At the rear of a servo motor, a position encoder needs a closed, watertight cover that also carries the feedback connector. Distances run rearward from the face that meets the motor.
- Motor side: spigot 64.96 mm across and 4 mm high with an O-ring, on a flat land of 95 mm. M3 threads at radius 42.5 mm, at 23°, 157°, 225° and 315°.
- Encoder: 46 mm across, reaching 30 mm back. Its leads loop to 42 mm.
- Connector: axis at 26.5 mm, pointing straight up. Flange 38 mm square on a gasket, four M3 screws 29.4 mm apart. Its barrel, 28.6 mm across, reaches 11.5 mm below the flange, and its solder cups 15.5 mm. Keep the cups 10 mm clear of the encoder.
- Length: at most 65 mm.
- Surroundings: IP65, oil mist, about 95 °C.
- Quantity: 20,000 a year.

One thin shell with a side opening suits pressure die-casting in A380. The main core draws out through the mouth with 1.4° of draft. One slide forms the neck under the connector, with 2°.

The connector stands on a pad 40.5 mm wide, 50 mm above the axis. With its gasket that puts the solder cups about 35 mm up, 12 mm clear of the encoder. The neck is a square with cut corners: the barrel passes through the middle, and the corners stay solid for M3 threads 7 mm deep. A pocket cores out the pad's front wall, which would otherwise be a thick lump.

The shell is 46.5 mm long with an end wall of 2.5 mm, which leaves 44 mm inside for the leads. Nineteen ribs run along the outside, in the direction in which the die opens.

Only the screw holes and the working faces are machined: the 65 mm bore for the O-ring, the flange and the pad.

The part in build123d (millimetres):

```python
"""Encoder cover. Z runs rearward from the face that meets the motor, with Y up.

COVER_X, END_X and FEEDBACK_X count from the motor's front flange face; COVER_X is where the cover meets the motor.
"""

from math import cos, radians, sin
from build123d import *

COVER_X = 141
END_X = 187.5
FEEDBACK_X = 167.5
FLANGE = 130
EDGE_BREAK = 0.3  # chamfer on the cut edges that a hand meets
COVER_L = END_X - COVER_X
LEAD_IN = 0.5
STOCK = 0.5
DRAFT = 1
CLEAR = {2: 2.2, 3: 3.4, 4: 4.5, 6: 6.6}
SMALL_THREAD = 7
SHELL_HOLES = 29.4
COVER_FLANGE_D, COVER_FLANGE_T, COVER_STEP_D, COVER_STEP_T = 94, 3.5, 80, 6
COVER_BLEND = 1.5
COVER_D, COVER_WALL, RIBS, RIB_D = 70.5, 2.5, 26, 3.6
COVER_BOLT_R, COVER_BOLT_ANGLES, COVER_SEAT_D = 42.5, (23, 157, 225, 315), 7
PAD_W, PAD_H = 40.5, 50
COVER_BORE, COVER_SEAT_L = 65, 4.5


def polar(r, angle):
    return r * cos(radians(angle)), r * sin(radians(angle))


def ring_of(r, angles):
    return [polar(r, a) for a in angles]


def square_of(pitch, x=0):
    return [(x + i * pitch / 2, j * pitch / 2) for i, j in ((-1, -1), (1, -1), (1, 1), (-1, 1))]


def seat(d, mouth, floor):
    """Profile of a bore with its lead-in, from the mouth to the floor."""
    return [(d / 2 + LEAD_IN, mouth), (d / 2, mouth + (LEAD_IN if floor > mouth else -LEAD_IN)), (d / 2, floor)]


COVER_BOLTS = ring_of(COVER_BOLT_R, COVER_BOLT_ANGLES)
SHELL_BOLTS = square_of(SHELL_HOLES)
COVER_RIM = [(COVER_FLANGE_D / 2 - inset, z) for inset, z in ((EDGE_BREAK, 0), (0, EDGE_BREAK), (0, COVER_FLANGE_T - EDGE_BREAK),
                                                              (EDGE_BREAK, COVER_FLANGE_T), (EDGE_BREAK, COVER_FLANGE_T + EDGE_BREAK))]  # runs out under the pad


def section(points, blend=0):
    """The half section of a turned shape; blend rounds its inside corners."""
    with BuildSketch(Plane.XZ, mode=Mode.PRIVATE) as sketch:
        with BuildLine():
            Polyline(*points, close=True)
        make_face()
        if blend:
            corners = [Vector(p) for p in points]
            hollow = [b for a, b, c in zip(corners, corners[1:], corners[2:])
                      if not sketch.face().is_inside(b + 0.1 * ((a - b).normalized() + (c - b).normalized()).normalized())]
            fillet([sketch.vertices().sort_by_distance(b)[0] for b in hollow], blend)
    return sketch.sketch


def circles(plane, points, d):
    with BuildSketch(plane, mode=Mode.PRIVATE) as sketch:
        with Locations(*points):
            Circle(d / 2)
    return sketch.sketch


def holes(plane, points, d, depth):
    """Cuts holes from a plane, along its normal; a negative depth goes against it."""
    extrude(circles(plane, points, d), amount=depth, mode=Mode.SUBTRACT)


PITCH = {2: 0.4, 3: 0.5, 4: 0.7, 5: 0.8, 6: 1}


def tapped(plane, points, d, depth, run_out=3):
    """Cuts blind threads, with the tap drill run_out pitches deeper."""
    holes(plane, points, d, depth)
    holes(plane, points, d - PITCH[d], depth + run_out * PITCH[d] * (1 if depth > 0 else -1))


def level(z):
    return Plane.XY.offset(z)


def face_on(piece, plane):
    """The largest face of a piece that lies in a plane."""
    return piece.faces().filter_by(plane).filter_by(lambda face: plane.contains(face.center(), 0.001)).sort_by(SortBy.AREA)[-1]


COVER_PAD = Plane((0, PAD_H, FEEDBACK_X - COVER_X), x_dir=(0, 0, 1), z_dir=(0, 1, 0))


def socket_room(plane, width):
    """The room under a receptacle, with a boss in each corner for its screws."""
    with BuildSketch(plane, mode=Mode.PRIVATE) as room:
        Rectangle(width, width)
        chamfer(room.vertices(), width - 25)
        fillet(room.vertices(), 4)
    return room.sketch


def cover_room():
    """What the die's core leaves open in the encoder cover."""
    with BuildPart(mode=Mode.PRIVATE) as room:
        extrude(circles(level(-STOCK), [(0, 0)], COVER_BORE - 0.6), amount=COVER_L + STOCK - COVER_WALL, taper=1.4)
        fillet(room.edges().group_by(Axis.Z)[-1], 1.5)
    return room.part


def cover_neck():
    """What the die's slide leaves open under the feedback receptacle."""
    with BuildPart(mode=Mode.PRIVATE) as neck:
        extrude(socket_room(COVER_PAD.offset(2), 34), amount=-28, taper=2)
    return neck.part


def encoder_cover_casting():
    room, neck, rise = cover_room(), cover_neck(), COVER_L - COVER_FLANGE_T
    with BuildPart() as casting:
        flange, step = COVER_FLANGE_D / 2 + STOCK, COVER_STEP_D / 2
        revolve(section([(0, -STOCK), (flange - 0.2, -STOCK), (flange, COVER_FLANGE_T), (step, COVER_FLANGE_T), (step - 0.2, COVER_STEP_T - 0.6),
                         (step - 0.8, COVER_STEP_T), (0, COVER_STEP_T)], COVER_BLEND), Axis.Z)
        ribs = [p for p in ring_of(COVER_D / 2 - 0.1, [360 / RIBS * (k + 0.5) for k in range(RIBS)]) if p[1] < 0 or abs(p[0]) > PAD_W / 2 + RIB_D]
        with BuildSketch(level(COVER_FLANGE_T)) as ribbed:
            Circle(COVER_D / 2)
            with Locations(*ribs):
                Circle(RIB_D / 2)
            Rectangle(PAD_W, PAD_H + 1.1, align=(Align.CENTER, Align.MIN))  # receptacle pad
            fillet([v for v in ribbed.vertices() if abs(Vector(v).length - COVER_D / 2) < 0.001 and abs(v.Y) > 0.1], COVER_BLEND)
        extrude(amount=rise, taper=DRAFT)
        add([room, neck], mode=Mode.SUBTRACT)
        with BuildSketch(level(-STOCK)):  # cores out the pad's front wall
            SlotArc(Edge.make_circle(40.5, start_angle=72, end_angle=108), 9)
        extrude(amount=7.5, taper=4, mode=Mode.SUBTRACT)
    return casting.part


casting = encoder_cover_casting()
with BuildPart() as cover:
    add(casting)
    split(bisect_by=Plane.XY, keep=Keep.TOP)
    split(bisect_by=COVER_PAD, keep=Keep.BOTTOM)
    revolve(section([(0, 0), *seat(COVER_BORE, 0, COVER_SEAT_L), (0, COVER_SEAT_L)]), Axis.Z, mode=Mode.SUBTRACT)
    revolve(section([*COVER_RIM, (FLANGE, COVER_RIM[-1][1]), (FLANGE, 0)]), Axis.Z, mode=Mode.SUBTRACT)
    chamfer(face_on(cover, COVER_PAD).outer_wire().edges(), EDGE_BREAK)
    holes(Plane.XY, COVER_BOLTS, CLEAR[3], COVER_STEP_T)
    holes(level(COVER_FLANGE_T), COVER_BOLTS, COVER_SEAT_D, COVER_STEP_T - COVER_FLANGE_T)
    tapped(COVER_PAD, SHELL_BOLTS, 3, -SMALL_THREAD)

result = cover.part
```
